A wheelchair drive unit needs a floor for its rear half, ten a year, for dry use; x runs right and y forward from the middle of the drive axle. Two 8 mm frame plates stand on it at x = ±90, with M4 threads in their lower edges at y = −140 and −86 and a tab 12 long and 3.5 high at y = −113; ball castors with M8 stems sit below at (±118, −428) and (0, −519), battery brackets take M5 bolts at x = ±74, y = −193, −253, −331 and −391, and electrical parts take M4 screws from below at (−27 and −9, −428), (−13 and 17, −476), (−6 and 34, −394) and (±15, −208). The castors push up with 88 N in all at full thrust, and side plates fill the space beyond x = ±125 ahead of y = −174.

Everything here meets a flat face, on top or below, so a single laser-cut sheet of 6061-T6 does the job, with no machining afterwards. The outline follows the neighbours: 270 mm wide under the brackets and front castors, a 76 mm tongue for the last castor, and 200 mm wide ahead of y = −174, where it passes between the side plates.

The castors act about 284 mm behind that step on average. If I ignore the weight of the tray, 88 N × 0.284 m = 25 N m. Just ahead of the step the plate is open in the middle, and its two arms start 50 mm wide. Even if they took all of it, 5 mm plate would see 25,000 / 417 = 60 MPa, which this alloy holds easily. The 5 mm also takes the 3.5 mm tabs without letting them stand out below.

The tabs' slots are 12.2 × 8.2 mm, so they place the frame plates, and the screw holes are plain clearance: 8.5 mm for the castors, 5.5 mm for the brackets and 4.5 mm for the rest.

The model, in OpenSCAD:

```openscad
// Base plate.

$fn = 96;

SIDES = [-1, 1];  // left, right

// clearance holes
CLEAR_4 = 4.5;
CLEAR_5 = 5.5;
CLEAR_8 = 8.5;

BASE_T = 5;
TOP_W = 200;
INNER_X = 86;
INNER_T = 8;
BACK_Y = -170;  // rear end of the inner plates
REAR_T = 4;
BASE_SCREWS_Y = [-140, -86];
EDGE_X = INNER_X + INNER_T / 2;
TAB_L = 12;
TAB_PLAY = 0.2;
BASE_TAB_Y = (BASE_SCREWS_Y[0] + BASE_SCREWS_Y[1]) / 2;
TRAY_W = 270;
TRAY_BACK = -443;
TONGUE_W = 76;
TONGUE_BACK = -534;
CASTORS = [[-118, -428], [118, -428], [0, -519]];
PACKS_Y = [-361, -223];
UPRIGHT_X = 48;
FOOT_HOLES = [[26, -30], [26, 30]];  // from the upright's inner face
STOP_AT = [-18, -428];
FUSE_AT = [2, -476];
STRIP_AT = [14, -394];
CONTACTOR_AT = [0, -208];

// screwed from below
STOP_FEET = feet(9);
FUSE_FEET = feet(15);
STRIP_FEET = feet(20);
CONTACTOR_FEET = feet(15);

BASE_OUTLINE = symmetric([
    [TONGUE_W / 2, TONGUE_BACK, 2],
    [TONGUE_W / 2, TRAY_BACK, 3],
    [TRAY_W / 2, TRAY_BACK, 2],
    [TRAY_W / 2, BACK_Y - REAR_T, 2],
    [TOP_W / 2, BACK_Y - REAR_T, 3],
    [TOP_W / 2, -74, 5],
    [76, -74, 5],
    [50, -162, 15]
]);
UPRIGHT_BOLTS = [for (side = SIDES, y = PACKS_Y, hole = FOOT_HOLES)
    [side * (UPRIGHT_X + hole[0]), y + hole[1]]];
BASE_SCREWS = [for (side = SIDES, y = BASE_SCREWS_Y) [side * EDGE_X, y]];
TRAY_SCREWS = concat(
    shifted(STOP_FEET, STOP_AT),
    shifted(FUSE_FEET, FUSE_AT),
    shifted(STRIP_FEET, STRIP_AT),
    shifted(CONTACTOR_FEET, CONTACTOR_AT)
);

function feet(x) = [[-x, 0], [x, 0]];

function shifted(points, by) = [for (p = points) p + by];

// A whole outline from the corners [x, y, radius] of its right half.
function symmetric(half) = concat(
    half,
    [for (i = [len(half) - 1 : -1 : 0]) [-half[i][0], half[i][1], half[i][2]]]
);

function unit(v) = v / norm(v);

// Points of the arc that rounds corner p between its neighbours.
function rounded(before, p, after, r) =
    let (
        u = unit(before - p),
        v = unit(after - p),
        angle = acos(u * v),
        centre = p + unit(u + v) * r / sin(angle / 2),
        start = p + u * r / tan(angle / 2) - centre,
        from = atan2(start[1], start[0]),
        turn = (cross(u, v) < 0 ? 1 : -1) * (180 - angle),
        steps = ceil($fn * abs(turn) / 360)
    )
    [for (i = [0 : steps])
        let (a = from + turn * i / steps)
        centre + r * [cos(a), sin(a)]];

// A flat shape from its corners, each rounded with its own radius.
module contour(corners) {
    n = len(corners);
    xy = [for (c = corners) [c[0], c[1]]];
    polygon([
        for (i = [0 : n - 1])
            each rounded(xy[(i + n - 1) % n], xy[i], xy[(i + 1) % n], corners[i][2])
    ]);
}

module holes(points, diameter) {
    for (p = points)
        translate(p)
            circle(d = diameter);
}

// Slots along y for the tabs of a plate so thick.
module slots(points, thickness) {
    for (p = points)
        translate(p)
            square([thickness + TAB_PLAY, TAB_L + TAB_PLAY], center = true);
}

linear_extrude(height = BASE_T)
    difference() {
        contour(BASE_OUTLINE);
        slots([for (side = SIDES) [side * EDGE_X, BASE_TAB_Y]], INNER_T);
        holes(CASTORS, CLEAR_8);
        holes(UPRIGHT_BOLTS, CLEAR_5);
        holes(concat(BASE_SCREWS, TRAY_SCREWS), CLEAR_4);
    }
```
